The output terminals of our 48 V battery pack sit on a 2 mm laminate panel that is too soft for cable forces. Design the part that leads these forces into two stays.

Datum: the panel's back, on the stud line, midway between the poles. Nylon spigots of 17.7 mm come through 18 mm panel holes at x = ±33 and ±68 and project 4 mm. Nylon backers, reaching 16 mm from each stud axis, slip over the spigots. Springs press them forward with 0.7 kN a stud, clamping your part to the panel. The spigots must still enter the backers.

The stays are 20 mm wide, at x = ±55, with their undersides 21 mm above the stud line. An M4 screw enters each from above, 15 mm behind the panel; no tool reaches below.

Cables push or pull each pole with 150 N. Panel holes at x = ±96 must stay free. Dry room, 5 to 35 °C; 200 a year.

The worst case is one outer stud pulled and the other pushed. Each stay then takes 150 x 136 / 110 = 185 N.

I choose an angle of 2 mm galvanised steel, laser cut and folded once. Its flange lies under the stays and takes their force in its own plane. If half the web carries 185 N at a lever of 21 mm, the section between the holes, 47 x 2 mm, bears about 124 MPa, which is acceptable for mild steel.

One piece spans both poles. Two short angles would each tip about their single stay, because the outer studs lie 13 mm outside it.

The web is 168 mm wide and reaches 16 mm below the studs, so the backers bear on steel all round. Above, it stays flat to 17 mm, 1 mm past the backers, before the bend starts.

The holes are 18.5 mm, looser than the panel's, so the panel alone locates the spigots. Two 5.4 mm holes in the flange take M4 clinch nuts, which need no holding from below.

CAD program (build123d, mm):

```python
"""Terminal brace. The bushings' spigots pass through it, and the stays are screwed to its flange; origin between the two poles"""

from build123d import *

SIDES = (-1, 1)
CLINCH_NUT = {3: (6.3, 1.5, 4.2), 4: (7.9, 2, 5.4)}  # body, height, shank
TERMINAL_X = 50.5
TERMINAL_PITCH = 35
TERMINAL_STUD_X = [s * TERMINAL_X + t * TERMINAL_PITCH / 2 for s in SIDES for t in SIDES]
BRACE_T, BRACE_W, BRACE_R, BRACE_HOLE = 2, 168, 3, 18.5  # angle that both bushings clamp to the panel
BRACE_DROP, BRACE_RISE, BRACE_REACH = 16, 21, 24
STAY_X = 55
STAY_SCREW_DEPTH = 15


def bent_section(points, thickness, radius):
    """Section of a bent sheet whose middle line has these corners."""
    with BuildSketch() as section:
        with BuildLine():
            FilletPolyline(*points, radius=radius + thickness / 2)
        trace(line_width=thickness)
    return section.sketch


middle = BRACE_T / 2
section = bent_section([(middle, -BRACE_DROP), (middle, BRACE_RISE - middle), (BRACE_REACH, BRACE_RISE - middle)], BRACE_T, BRACE_T)
with BuildPart() as brace:
    extrude(Plane.YZ * section, amount=BRACE_W / 2, both=True)
    fillet(brace.edges().filter_by(Axis.Z).group_by(Axis.Y)[-1] + brace.edges().filter_by(Axis.Y).group_by(Axis.Z)[0], BRACE_R)
    with BuildSketch(Plane.XZ):
        with Locations([(x, 0) for x in TERMINAL_STUD_X]):
            Circle(BRACE_HOLE / 2)
    with BuildSketch(Plane.XY.offset(BRACE_RISE)):
        with Locations([(s * STAY_X, STAY_SCREW_DEPTH) for s in SIDES]):
            Circle(CLINCH_NUT[4][2] / 2)
    extrude(amount=-BRACE_T, mode=Mode.SUBTRACT)

result = brace.part
```
